Inside the charging column a rack carries the power modules and switchgear. It stands on the floor, but its rear needs holding at two heights. Design the support that bridges the gap to the back wall.

Measure y from the cabinet's front frame and x from its middle. The rack's rear face lies at y 379.5, the wall's inner face at y 462. The wall is 2 mm stainless 304 and must not be pierced: it keeps the rain out. At each height two M6 x 12 bolts come from the front through the rack's 2.5 mm wall, at x -220 and 220. Nobody can reach behind.

The rack's side flanges point backward, with inner faces at x -282.5 and 282.5. At the lower position the floor is 80 mm below the bolts.

Rack and contents weigh about 160 kg, an estimate. Allow half that weight as a forward jolt in transport: 160 x 9.81 / 2 = 785 N over four bolts. We need 2,000 a year.

A hat section spans the 82.5 mm between rack and wall and needs no hole in the wall. Its feet are welded to the wall, and the bolts end in the hollow behind its crown.

It is laser cut and folded from 3 mm stainless 304, the wall's own alloy. The crown has two M6 threads, since no nut can be held there. At a pitch of 1 mm, 3 mm gives three turns, for a pull of 785 / 4 = 196 N a bolt. The bolts reach 12 - 2.5 - 3 = 6.5 mm past the crown, far from the wall.

The sides splay toward the wall, which gives the rail a broad stance against forces up and down. Over its feet it is 148 high, so the lower one clears the floor by 80 - 74 = 6 mm.

The length of 530 leaves 17.5 mm to each of the rack's flanges, so the rack can be shifted a little as it goes in.

The model, in OpenSCAD:

```openscad
// Back rail.

$fn = 96;

BACK = 464;
SKIN = 2;
THICK = 3;
RACK_Y = 234;
RACK_WIDE = 286;
RACK_T = 2.5;
RACK_REAR = RACK_Y + RACK_WIDE / 2;

foot = BACK - SKIN;
crown = RACK_REAR + RACK_T + THICK;

function unit(v) = v / norm(v);

function left(v) = [-v.y, v.x] / norm(v);

// The line that runs gap to the left of an open line.
function beside(points, gap) =
    let (last = len(points) - 1,
         lefts = [for (i = [0:last - 1]) left(points[i + 1] - points[i])])
    [for (i = [0:last])
        let (m = lefts[max(i - 1, 0)], n = lefts[min(i, last - 1)])
        points[i] + (m + n) * (gap / (1 + m * n))];

// Arc of radius r that rounds the corner b between a and c.
function corner(a, b, c, r) =
    let (u = unit(a - b), v = unit(c - b),
         half = acos(u * v) / 2,
         centre = b + unit(u + v) * r / sin(half),
         start = b + u * r / tan(half) - centre,
         from = atan2(start.y, start.x),
         turn = (180 - 2 * half) * sign(cross(b - a, c - b)),
         steps = ceil($fn / 4))
    [for (i = [0:steps])
        let (angle = from + turn * i / steps)
        centre + r * [cos(angle), sin(angle)]];

// An open line with its inner corners rounded: r_left where it turns left, r_right where it turns right.
function rounded(points, r_left, r_right) =
    let (last = len(points) - 1)
    [points[0],
     for (k = [1:last - 1])
        let (a = points[k - 1], b = points[k], c = points[k + 1])
        each corner(a, b, c, cross(b - a, c - b) > 0 ? r_left : r_right),
     points[last]];

// Section of a bent sheet that lies to the left of the line; the inside radius is one thickness.
module folded(points, t) {
    near = rounded(points, 2 * t, t);
    far = rounded(beside(points, t), t, 2 * t);
    polygon(concat(near, [for (i = [len(far) - 1:-1:0]) far[i]]));
}

difference() {
    translate([-265, 0, 0])
        rotate([90, 0, 90])
            linear_extrude(530)
                folded([[foot, -74], [foot, -52], [crown, -30],
                        [crown, 30], [foot, 52], [foot, 74]], THICK);

    // Rack screws
    for (x = [-220, 220])
        translate([x, RACK_REAR, 0])
            rotate([-90, 0, 0])
                cylinder(d = 6, h = 10);
}
```
